This fixed pin carries the last intermediate gear of a steering servo, the most heavily loaded one. Its tilt and play show up directly as slack in the steering, so keep both small.

Heights are from the aluminium deck:
- below: a blind hole, 2.0 mm, reamed 3.4 mm deep
- gear: bore 1.5 mm, 7 mm long, lower face to run at 0.3 mm. A wheel pressed on between 5.8 and 7.3 mm may close the bore there by up to 0.015 mm
- above: a seat of 1.51 mm in the cover, from 7.4 to 9.8 mm

At stall the gear pushes sideways with 205 N at 2.85 mm and 60 N at 6.55 mm, 25 to 55 degrees apart, depending on the sense of turn. It turns at up to 930 rpm in grease. 3,000 a year.

Strength comes first. Held at both ends, the pin sees about 375 N mm / 0.318 mm³ = 1,200 MPa at stall, which rules out soft steel. It is 100Cr6, turned, hardened and ground.

The corner just above the collar has a radius of 0.1 mm. The pressed foot clamps the pin, so it bends there too, at about 260 N mm / 0.318 mm³ = 820 MPa. A sharp corner would about triple that, to some 2,500 MPa, and could start a crack in the hard steel. The radius keeps the peak near 1.9 × 820 = 1,560 MPa, which hardened 100Cr6 bears. The gear's designer is asked for a chamfer of 0.15 mm at the lower end of the bore; without it, the gear would ride up on the radius.

Play comes next, and the gear's bore is not the same all the way up. The pin is therefore ground to two sizes. Up to 4.8 mm it is 1.48 mm thick, which leaves 0.02 mm of play where the heavy tooth load acts. Above that it is 1.47 mm, so the bore can close under the pressed wheel without seizing.

The foot is 2.015 mm thick and 3 mm long, a firm press, under which the aluminium yields a little, with enough depth to resist tilting. A collar, 2.5 mm across and 0.3 mm high, stops it on the deck and carries the gear's lower face. The top ends at 9.3 mm, with 1.9 mm inside the cover's seat.

The part in CadQuery (millimetres):

```python
"""Long pin."""

import cadquery as cq

DECK = 15.8
PIN_BORE, PIN_PLAY = 1.5, 0.03  # the gears run greased on the pins; hardening and the wheel's press may take half of the play
BAND_PLAY, BAND_LENGTH = 0.02, 4.5  # the long pin fits closer below the reach of the wheel's press, which keeps the output's backlash small
LONG_PIN_TOP = 25.1
PIN_CHAMFER = 0.1
PIN_ROOT_R = 0.1  # the clamped pin bends at its collar; a 0.15 chamfer in the gear's bore clears this radius
COLLAR_D, COLLAR_HEIGHT = 2.5, 0.3  # each pin is pressed in up to its collar, which also takes the gear's end thrust
FOOT_HOLE = 2
FOOT_GRIP = 0.015
LONG_FOOT = 3
PIN_D, BAND_D, FOOT_D = PIN_BORE - PIN_PLAY, PIN_BORE - BAND_PLAY, FOOT_HOLE + FOOT_GRIP

foot = LONG_FOOT
length = LONG_PIN_TOP - DECK
band = BAND_LENGTH

pin = (
    cq.Workplane("XY", origin=(0, 0, -foot))
    .circle(FOOT_D / 2).extrude(foot)
    .faces(">Z").workplane().circle(COLLAR_D / 2).extrude(COLLAR_HEIGHT)
    .faces(">Z").workplane().circle(BAND_D / 2).extrude(band)
    .faces(">Z").workplane().circle(PIN_D / 2).extrude(length - COLLAR_HEIGHT - band)
)
pin = pin.faces("<Z or >Z").edges().chamfer(PIN_CHAMFER)
pin = (
    pin.edges("%CIRCLE")
    .filter(lambda edge: abs(edge.radius() - BAND_D / 2) < 0.001 and edge.Center().z < COLLAR_HEIGHT + 0.001)
    .fillet(PIN_ROOT_R)
)

result = pin
```
